Job: the fixed surround of a small clear door in each side of a glazed robot cell. All sizes run back from the front edge of the bay and up from the worktop.

- Bay: 340 mm deep and 915 mm high. Rear wall and ceiling are mild steel, the worktop is stainless steel 304, and the surround must close tight against all three; a 190 mm cove joins wall and ceiling.
- Door pane: 4.76 mm thick, from 29 to 277 mm back and from 29 mm up. Its head is at 856 mm in front and falls 11° to the rear. The rear corners have a 135 mm radius.
- Hinges: two bought pivots bridge pane and surround on one flat inner plane, and the outer faces are flush. Each takes two M4 screws, 30 and 56 mm back, at 15 and 870 mm up.
- Load: 100 N hung on the open door's free edge, 234 mm from the pins.

Steam and splashes occur. 200 a year.

Pane and surround must be flush on both faces, so the plate is 4.76 mm thick like the pane. Then the pivots lie flat without packing. S235 welds to the three steel neighbours, with 309L wire along the stainless worktop, and takes threads: M4 gets almost seven turns in this thickness. The 100 N load puts only 100 × 234 / 827 = 28 N sideways on each hinge.

One laser-cut plate replaces four welded strips, so the opening needs no straightening. It follows the pane with a 3 mm gap, 2.4 mm along the sloping head, and its rear radii are 138 mm. That leaves 26 mm of metal in front and below, enough for the hinge screws 11 mm from the opening. The upper rear corner is rounded to 190 mm for the cove.

The plate is flat and its holes go through, so the same part turned over serves the other side. Steam and splashes would rust bare S235, so it is powder-coated once it is welded in, with the M4 threads plugged and the worktop masked.

The part in CadQuery (millimetres):

```python
"""Window frame, lying flat. x runs back, with the bay's front edge at 160; y runs up, with the worktop at 1170."""

import math
import cadquery as cq

PANE = 4.76
SILL_Z = 1170
CEILING_Z = 2085
WRAP_Y = 160  # front edge of the bay
WALL_Y = 500
COVE_R = 190
BAY_FALL = 11
DOOR_GAP = 3
CLEAR_DOOR = dict(front=189, rear=437, low=1199, high=2026, r=135)
PIVOT_Y = CLEAR_DOOR["front"] + 14
PIVOT_FOOT_HOLES = [(-13, -14), (13, -14)]


def clear_door_opening(grow):
    """The clear door's outline, grown all round, as a cutter through the pane."""
    front, rear = CLEAR_DOOR["front"] - grow, CLEAR_DOOR["rear"] + grow
    low, high = CLEAR_DOOR["low"] - grow, CLEAR_DOOR["high"] + grow
    rear_high = high - (rear - front) * math.tan(math.radians(BAY_FALL))
    return (
        cq.Workplane("XY")
        .polyline([(front, low), (rear, low), (rear, rear_high), (front, high)])
        .close()
        .extrude(PANE)
        .edges("|Z and <X")
        .fillet(3)
        .edges("|Z and >X")
        .fillet(CLEAR_DOOR["r"] + grow)
    )


def pivot_holes(holes):
    low, high = CLEAR_DOOR["low"], CLEAR_DOOR["high"]
    return [(PIVOT_Y + x, end) for x, y in holes for end in (low + y, high - y)]


frame = (
    cq.Workplane("XY", origin=(WRAP_Y, SILL_Z, 0))
    .box(WALL_Y - WRAP_Y, CEILING_Z - SILL_Z, PANE, centered=False)
    .edges("|Z and >X and >Y")
    .fillet(COVE_R)
    .cut(clear_door_opening(DOOR_GAP))
)
pivot_bores = cq.Workplane("XY").pushPoints(pivot_holes(PIVOT_FOOT_HOLES)).circle(4 / 2).extrude(PANE)

result = frame.cut(pivot_bores)
```
